- Closes the room in a robot's elbow casing where the cables branch. Positions are (across, up) in mm from the elbow's centre, on the casing's rear face, which is left as cast.
- Opening: corners (−186, −68), (190, −68), (190, 166), (−62, 166), (−186, 120). Cables leave downward through a gap in the lower rim, from −184 to −84 across.
- Rim: reaches out to ±206 across, −90 and 186 up, with its upper left corner cut from (−67, 186) to (−206, 134); a lug at 98 to 122 across goes down to −112.
- M5 threads: (−196, −66), (−196, 84), (−64, 175), (110, 176), (110, −100), (−70, −78).
- A motor 176 mm square passes 10 mm behind the face, from −33 across to the right.
- Dust and drips only. 400 a year.

With 10 mm between the casing and the motor, the cover has to be flat and thin. At 2 mm, with M5 heads of 5 mm, it takes 7 mm and can be lifted out upward past the motor. Thin sheet also follows a face that isn't machined.

The outline stays just inside the rim and laps the opening by at least 10 mm. Below on the left its edge steps up to −70, which leaves the cables' gap open. On the lower right a tab reaches down to the screw on the lug. The six holes are 5.5 mm.

The right-hand edge has no screw, as the motor hides its middle, so it may stand slightly off the casting. I accept that for a cover that only sheds dust. It is laser-cut from DC01, with its outer edge broken on a router before powder coating.

CAD program (build123d, mm):

```python
"""Junction cover."""

import math
from build123d import *

Z = Vector(0, 0, 1)
CLEAR = {3: 3.4, 4: 4.5, 5: 5.5, 6: 6.6, 8: 9, 10: 11, 12: 13.5, 16: 17.5, 20: 22}
COVER_GAUGE = 2
JUNCTION_OUTLINE = [(-203, -88, 6), (-186, -88, 4), (-180, -70, 8), (-88, -70, 8), (-82, -88, 4), (99, -88, 3), (99, -110, 7), (121, -110, 7), (121, -88, 3),
                    (200, -88, 6), (200, 183, 6), (-66, 183, 28), (-203, 132, 14)]
JUNCTION_SCREWS = [(-196, -66), (-196, 84), (-64, 175), (110, 176), (110, -100), (-70, -78)]  # a key passes the elbow motor to each


def outline(corners):
    """A face through corners (u, v), or (u, v, radius) where they are rounded."""
    points, runs = [Vector(c[0], c[1]) for c in corners], []
    for k, (corner, p) in enumerate(zip(corners, points)):
        if len(corner) < 3 or not corner[2]:
            runs.append([p])
            continue
        back, ahead = (points[k - 1] - p).normalized(), (points[(k + 1) % len(points)] - p).normalized()
        half = math.acos(back.dot(ahead)) / 2
        leg, rise = corner[2] / math.tan(half), corner[2] / math.sin(half) - corner[2]
        runs.append([p + back * leg, p + (back + ahead).normalized() * rise, p + ahead * leg])
    edges = []
    for run, following in zip(runs, runs[1:] + runs[:1]):
        if len(run) == 3:
            edges.append(Edge.make_three_point_arc(*run))
        if (following[0] - run[-1]).length > 1e-6:
            edges.append(Edge.make_line(run[-1], following[0]))
    return Face(Wire(edges))


face = outline(JUNCTION_OUTLINE)
gauge = COVER_GAUGE
holes = [(CLEAR[5], JUNCTION_SCREWS)]
windows = ()

with BuildPart() as part:
    with BuildSketch():
        add(face)
        for d, centres in holes:
            with Locations(*centres):
                Circle(d / 2, mode=Mode.SUBTRACT)
        for window in windows:
            add(outline(window), mode=Mode.SUBTRACT)
    extrude(amount=gauge, dir=Z)

result = part.part
```
